A toggle latch on a vacuum cleaner's tank swings on this hinge pin.

Measured from the middle of the hinge, along its axis:
- Two lugs of the fixed seat, from 26.3 to 29.5 mm on either side, have 3.25 mm holes. The pin must turn in them.
- Two plastic arms of the link, from 30 to 33.5 mm on either side, have 3.1 mm holes. The pin must turn with the link and not creep out.
- The latch's side walls pass at 35.2 mm on either side, and nothing may touch them.

The link pushes across the pin with 225 N, half at each end. Users open and shut the latch at every emptying, in ash dust. The pin goes in from one side on the assembly line. We need 120,000 a year.

Half the load, 113 N, passes from lug to arm at each end. Their middles are 3.8 mm apart, so a 3 mm pin sees at most 113 x 3.8/2.65 = 160 MPa in bending and 16 MPa in shear. Headed low-carbon steel, C10C, carries that. Zinc protects it from damp ash.

At this volume the pin is cold headed from wire. The head, 4.6 mm across and 1.2 mm high, stops it against one arm and ends 34.7 mm from the middle, clear of the latch.

A knurl 3.2 mm across and 3 mm long sits right under the head. It bites into that arm's 3.1 mm hole, so the pin turns with the link and stays in. The rest is plain 3 mm and runs free in the lugs. The far end is chamfered to find the holes, and stops 0.4 mm short of the other arm's face.

The model, in OpenSCAD:

```openscad
// Link pin.

$fn = 96;

PIN = 3;
KNURL = 3.2;
KNURL_L = 3;
PIN_HEAD = [4.6, 1.2];
LINK_HALF = 33.5;

// A pin through a piece 2 x half wide: its head at +z, a knurl under the head.
module pin(half) {
    head = PIN_HEAD[0];
    high = PIN_HEAD[1];
    r = PIN / 2;
    rotate_extrude()
        polygon([
            [0, 0.4 - half],
            [r - 0.3, 0.4 - half],
            [r, 0.9 - half],
            [r, half - KNURL_L - 0.3],
            [KNURL / 2, half - KNURL_L],
            [KNURL / 2, half],
            [head / 2, half],
            [head / 2, half + high - 0.4],
            [head / 2 - 0.6, half + high],
            [0, half + high]
        ]);
}

pin(LINK_HALF);
```
